Eight a year of this plate form the outer sides of a robot's swinging tracked arms; it takes 180 Nm from a hub, up to 446 Nm in a fall, in grit. With x from the pivot toward the tip, in mm, it meets: the hub's six M6 screws on 128, the first at 30°; a Ø92 cap pushed in from outside with an O-ring; and at x 395 a hollow tip axle of 50 bore, whose Ø74 flange slides 2 each way and is clamped by six M4 on 86, the first at 30°. M4 screws hold spacers at (304, 0), (202/243, ±33), (297, ±30), and belt rails at (319, ±39) and along two lines 112.2 from the pivot, closing at 8.4° a side, at 90/129/168/208/247/267. The belt runs 1 mm inboard; its teeth span radii 117.4 to 132.2 at the pivot and 59.4 to 74.2 at the tip.

The plate carries torque in its own plane, so 4 mm of 6061-T6 is enough. In a fall each hub screw takes 446 / (6 × 0.064) = 1,160 N, so no pocket comes within 76 mm of the pivot, or within 120 mm on the tip's side. Pockets 2.5 mm deep lighten the rest from the belt's side.

The edge runs parallel to the belt at radii of 121 and 63 mm, which overlaps the teeth by 3.6 mm. Along the straight runs it rises another 2 mm to guide the belt better, and still stays 9 mm inside the tread.

A laser cuts the outline. The Ø92 bore is milled, because a laser edge could be undersize and would shave the O-ring. It has a lead-in 0.5 mm wide on the outer face.

At the tip, a slotted pocket 2 mm deep guides the axle's flange over its 4 mm of travel. The plate also has three vents, two slanted slots and two 4 mm holes. It is black anodised.

The part in FreeCAD (millimetres):

```python
"""Outer plate. Solid round the hub and toward the tip, where it takes the flipper's torque."""

import math

import FreeCAD as App
import Part
from FreeCAD import Vector

BELT_PITCH = 14
CORD_DEPTH, TOOTH_R, TOOTH_RISE = 1.4, 4.4, 1.6
ROOT_TEETH, TIP_TEETH = 56, 30  # the belt's wheels at the pivot and at the tip
ROOT_R, TIP_R = (teeth * BELT_PITCH / math.tau for teeth in (ROOT_TEETH, TIP_TEETH))
TREAD = CORD_DEPTH + TOOTH_RISE + TOOTH_R
ARM = 395
TAPER = math.degrees(math.asin((ROOT_R - TIP_R) / ARM))
PLATE = 4
RAIL_W = 10
RAIL_PLAY = 0.2
RAIL_Y = ROOT_R - TREAD - RAIL_PLAY - RAIL_W / 2
WIDE_FIT = 0.07
PLATE_ROOT_R, GUIDE_SPAN, GUIDE_RISE, PLATE_POCKET = 121, (62, 325), 2, 2.5
PLATE_TIP_R, RUN = PLATE_ROOT_R - ROOT_R + TIP_R, ARM * math.cos(math.radians(TAPER))
HUB_PCD, CAP_D, TIP_PCD, TIP_HOLE, SMALL_HOLES, SMALL_HOLE_D = 128, 92, 86, 53, [(306, -16), (306, 16)], 4
VENTS, VENT_XS, SLANT_SLOT = (30, 4), (159, 167, 175), ((84, 29), (134, 46))  # length and width; the ends of the outer plate's two slots
FLIPPER_SPACERS = [(304, 0)] + [(x, s * y) for x, y in ((202, 33), (243, 33), (297, 30)) for s in (-1, 1)]
RAIL_SCREWS = (90, 129, 168, 208, 247, 267)
STRUT_FOOT = (319, 39)
CAP_LEAD_IN = (0.5, 60)  # width and included angle of the cone that eases the cap's O-ring into the plate
TIP_TRAVEL = 2
TIP_FLANGE_R = 37
TIP_POCKET = 2
CLEAR = {2: 2.4, 2.5: 2.9, 3: 3.4, 4: 4.5, 5: 5.5, 6: 6.6, 8: 9}


def polar(radius, angle):
    return radius * math.cos(math.radians(angle)), radius * math.sin(math.radians(angle))


def circle_of(pcd, count, start=0, centre=(0, 0)):
    return [tuple(c + p for c, p in zip(centre, polar(pcd / 2, start + k * 360 / count))) for k in range(count)]


def plain_hole(d, centre):
    return Part.makeCylinder(d / 2, PLATE, Vector(*centre))


def arcs_face(points):
    """A face bounded by arcs, each through three points; a middle point of None makes a straight line."""
    edges = []
    for k in range(0, len(points), 2):
        start, middle, end = points[k], points[k + 1], points[(k + 2) % len(points)]
        if middle is None:
            edges.append(Part.LineSegment(Vector(*start), Vector(*end)).toShape())
        else:
            edges.append(Part.Arc(Vector(*start), Vector(*middle), Vector(*end)).toShape())
    return Part.Face(Part.Wire(edges))


def turned_by(point, angle):
    return polar(math.hypot(*point), math.degrees(math.atan2(point[1], point[0])) + angle)


def pocket(face, depth, corner=0):
    """A pocket sunk from the belt's side, with its upright edges rounded."""
    solid = face.translated(Vector(0, 0, PLATE)).extrude(Vector(0, 0, -depth))
    if corner:
        upright = [e for e in solid.Edges if e.BoundBox.ZLength > depth / 2]
        solid = solid.makeFillet(corner, upright)
    return solid


def sector(inner, outer, start, end):
    """The outline of a pocket round the pivot, between two angles."""
    middle = (start + end) / 2
    return arcs_face([polar(outer, start), polar(outer, middle), polar(outer, end), None,
                      polar(inner, end), polar(inner, middle), polar(inner, start), None])


def polygon(corners):
    points = [Vector(*p) for p in corners]
    return Part.Face(Part.makePolygon(points + points[:1]))


def rectangle(centre, length, width):
    x, y = centre
    return polygon([(x + i * length / 2, y + j * width / 2) for i, j in ((-1, -1), (1, -1), (1, 1), (-1, 1))])


def slot(start, end, width):
    start, end = Vector(*start), Vector(*end)
    along = (end - start).normalize() * (width / 2)
    side = Vector(-along.y, along.x, 0)
    return arcs_face([start - side, None, end - side, end + along, end + side, None, start + side, start - along])


TIP_SCREWS = circle_of(TIP_PCD, 6, 30, (ARM, 0))
RAIL_FIXINGS = [(along, RAIL_Y) for along in RAIL_SCREWS] + [turned_by(STRUT_FOOT, TAPER)]
RAIL_HOLES = [(x, s * y) for x, y in (turned_by(p, -TAPER) for p in RAIL_FIXINGS) for s in (-1, 1)]
PLATE_SCREWS = TIP_SCREWS + RAIL_HOLES + FLIPPER_SPACERS


def flipper_plate(root_hole):
    """z = 0 is the face that shows; the pockets face the belt."""
    edge = [(0, PLATE_ROOT_R), (GUIDE_SPAN[0], PLATE_ROOT_R), (GUIDE_SPAN[0] + 3, PLATE_ROOT_R + GUIDE_RISE), (GUIDE_SPAN[1] - 3, PLATE_ROOT_R + GUIDE_RISE),
            (GUIDE_SPAN[1], PLATE_ROOT_R), (RUN, PLATE_ROOT_R)]
    upper = [turned_by(p, -TAPER) for p in edge]
    lower = [(x, -y) for x, y in upper[::-1]]
    straight = lambda points: [q for p in points for q in (p, None)][:-1]
    outline = arcs_face([*straight(upper), (ARM + PLATE_TIP_R, 0), *straight(lower), (-PLATE_ROOT_R, 0)])
    plate = outline.extrude(Vector(0, 0, PLATE))

    openings = [plain_hole(root_hole, (0, 0)), plain_hole(TIP_HOLE, (ARM, 0))]
    openings += [plain_hole(SMALL_HOLE_D, p) for p in SMALL_HOLES]
    reach = (VENTS[0] - VENTS[1]) / 2
    openings += [slot((x, -reach), (x, reach), VENTS[1]).extrude(Vector(0, 0, PLATE)) for x in VENT_XS]
    plate = plate.cut(openings)

    pockets = [pocket(rectangle(p, 56, 54), PLATE_POCKET, 8) for p in ((150, -48), (150, 48))]
    pockets.append(pocket(rectangle((238, 0), 100, 44), PLATE_POCKET, 8))
    for s in (-1, 1):
        corners = [(x, s * y) for x, y in ((186, 41), (286, 41), (286, 63), (186, 77))][::s]
        pockets.append(pocket(polygon(corners), PLATE_POCKET, 8))
    tip_slot = slot((ARM - TIP_TRAVEL, 0), (ARM + TIP_TRAVEL, 0), 2 * (TIP_FLANGE_R + WIDE_FIT))
    pockets.append(pocket(tip_slot, TIP_POCKET))
    return plate.cut(pockets)


def root_pockets(angles):
    return [pocket(sector(76, 112, a - 27, a + 27), PLATE_POCKET, 8) for a in angles]


plate = flipper_plate(CAP_D)
lead_in_depth = CAP_LEAD_IN[0] / math.tan(math.radians(CAP_LEAD_IN[1] / 2))
plate = plate.cut(Part.makeCone(CAP_D / 2 + CAP_LEAD_IN[0], CAP_D / 2, lead_in_depth))
plate = plate.cut(root_pockets((120, 180, 240)))
for s in (-1, 1):
    slant = slot(*[(x, s * y) for x, y in SLANT_SLOT], VENTS[1])
    plate = plate.cut(slant.extrude(Vector(0, 0, PLATE)))
holes = [plain_hole(CLEAR[4], p) for p in PLATE_SCREWS]
holes += [plain_hole(CLEAR[6], p) for p in circle_of(HUB_PCD, 6, 30)]
plate = plate.cut(holes)

result = plate.removeSplitter()
Part.show(result)
```
